The arm turns a micro servo's output into push and pull on a model's steering or control link. Owners take it off and refit it to set neutral.

Take the foot of its hub as z = 0. The servo's shaft has a 25-tooth serration, 5.9 over the tips and 5.4 at the roots, ending at z = 3.3. A 2.6 mm screw with a head 5.2 across and 1.9 high holds the arm down on the shaft's end. The case top lies at z = -0.4, and the arm swings 180 degrees above it.

Links have 1.5 mm wire ends. Owners want several lever lengths, from about 7.5 mm to at least 15 mm. Stall torque is 0.306 N m, which must be carried at any of them. The top of the arm must stay below z = 6.5. It works outdoors in damp air. Plan for 200,000 a year.

I mould the arm in PA6: tough enough for knocks, and able to form the serration directly.

Four holes of 1.6 mm lie at 7.5, 10.5, 13.5 and 16.5 mm. At the outer one stall gives 306 / 16.5 = 18.5 N. The plate is 2 mm thick and tapers toward the tip. At the first hole it is 8.4 mm wide, and 18.5 x 9 = 167 N mm gives about 7 MPa, so stiffness and handling set the thickness, not stress.

The plate's underside is at z = 3.2, which leaves room for link wires above the case. The hub below it is 8.6 mm across, with about 1.3 mm of wall round the socket. On the 25 teeth, 108 N spreads over some 18 mm², or 6 MPa.

A 0.8 mm web rests on the shaft's end and takes the screw's clamping. The socket has a lead-in for refitting. A ribbed ring surrounds the screw head, and the plate has a flat behind the hub, where the mould is fed.

CAD program (CadQuery, mm):

```python
"""Arm. Single arm along +X; z = 0 is the foot of its hub."""

from math import cos, degrees, radians, sin
import cadquery as cq

DRAFT = 0.6
INSIDE_R = 0.3
SPLINE_TEETH, SPLINE_D, SPLINE_ROOT_D, SPLINE_L = 25, 5.9, 5.4, 3.3  # the arm is a push fit without play
ARM_H = 5.2
ARM_T = 2
ARM_DISC_D, ARM_BACK, ARM_TIP_R, ARM_ROOT_W, ARM_BLEND = 12.4, 5.4, 2.7, 10.8, 3
ARM_HOLE_D, ARM_HOLE_R, ARM_HOLE_PITCH, ARM_HOLES = 1.6, 7.5, 3, 4
ARM_REACH = ARM_HOLE_R + (ARM_HOLES - 1) * ARM_HOLE_PITCH
ARM_RECESS_D, ARM_RECESS_DEPTH = 9.4, 0.6
ARM_RING_D, ARM_WELL_D, ARM_RING_H, ARM_RIBS, ARM_RIB_W = 7, 6.1, 0.5, 8, 0.5
ARM_HUB_D, ARM_WEB, ARM_BORE_D = 8.6, 0.8, 2.8


def polar(r, angle):
    return r * cos(radians(angle)), r * sin(radians(angle))


def level(z):
    return cq.Workplane("XY", origin=(0, 0, z))


def spline_outline():
    """Futaba 25-tooth serration."""
    step = 360 / SPLINE_TEETH
    tooth = [(SPLINE_D, -0.12), (SPLINE_D, 0.12), (SPLINE_ROOT_D, 0.38), (SPLINE_ROOT_D, 0.62)]
    points = [polar(d / 2, (k + part) * step) for k in range(SPLINE_TEETH) for d, part in tooth]
    return level(0).polyline(points).close()


under, floor, seat = ARM_H - ARM_T, ARM_H - ARM_RECESS_DEPTH, SPLINE_L + ARM_WEB

lean = degrees((ARM_ROOT_W / 2 - ARM_TIP_R) / ARM_REACH)
x, y = polar(ARM_TIP_R, 90 - lean)
arm = (
    level(under)
    .moveTo(ARM_REACH + x, y)
    .lineTo(0, ARM_ROOT_W / 2)
    .lineTo(0, -ARM_ROOT_W / 2)
    .lineTo(ARM_REACH + x, -y)
    .threePointArc((ARM_REACH + ARM_TIP_R, 0), (ARM_REACH + x, y))
    .close()
    .extrude(ARM_T)
    .union(level(under).circle(ARM_DISC_D / 2).extrude(ARM_T))
)
arm = (
    arm.edges("|Z")
    .filter(lambda e: 1 < e.Center().x < ARM_DISC_D / 2 and abs(e.Center().y) > 1)
    .fillet(ARM_BLEND)
)
arm = arm.cut(
    level(under).center(-ARM_BACK - ARM_DISC_D / 2, 0).rect(ARM_DISC_D, ARM_DISC_D).extrude(ARM_T)
)

arm = arm.union(level(under).circle(ARM_HUB_D / 2).extrude(-under, taper=2 * DRAFT))
arm = (
    arm.edges("%CIRCLE")
    .filter(lambda e: abs(e.radius() - ARM_HUB_D / 2) < 0.01)
    .fillet(2 * INSIDE_R)
)

arm = arm.cut(
    level(under)
    .pushPoints([(ARM_HOLE_R + k * ARM_HOLE_PITCH, 0) for k in range(ARM_HOLES)])
    .circle(ARM_HOLE_D / 2)
    .extrude(ARM_T)
)

# ribbed ring round the screw head
arm = arm.cut(level(floor).circle(ARM_RECESS_D / 2).extrude(ARM_RECESS_DEPTH))
arm = arm.union(level(floor).circle(ARM_RING_D / 2).extrude(ARM_RECESS_DEPTH + ARM_RING_H))
r0, r1 = ARM_RING_D / 2 - 0.1, ARM_RECESS_D / 2 + 0.1
rib = (
    cq.Workplane("XZ")
    .polyline([(r0, floor), (r1, floor), (r1, ARM_H - 0.2), (r0, ARM_H + ARM_RING_H - 0.05)])
    .close()
    .extrude(ARM_RIB_W / 2, both=True)
)
for k in range(ARM_RIBS):
    arm = arm.union(rib.rotate((0, 0, 0), (0, 0, 1), k * 360 / ARM_RIBS))
arm = arm.cut(level(seat).circle(ARM_WELL_D / 2).extrude(ARM_H))

# splined socket with its lead-in
arm = arm.cut(spline_outline().extrude(SPLINE_L))
arm = arm.cut(cq.Workplane(obj=cq.Solid.makeCone(SPLINE_D / 2 + 0.15, SPLINE_ROOT_D / 2 - 0.05, 0.4)))
arm = arm.cut(level(0).circle(ARM_BORE_D / 2).extrude(seat))

result = arm
```
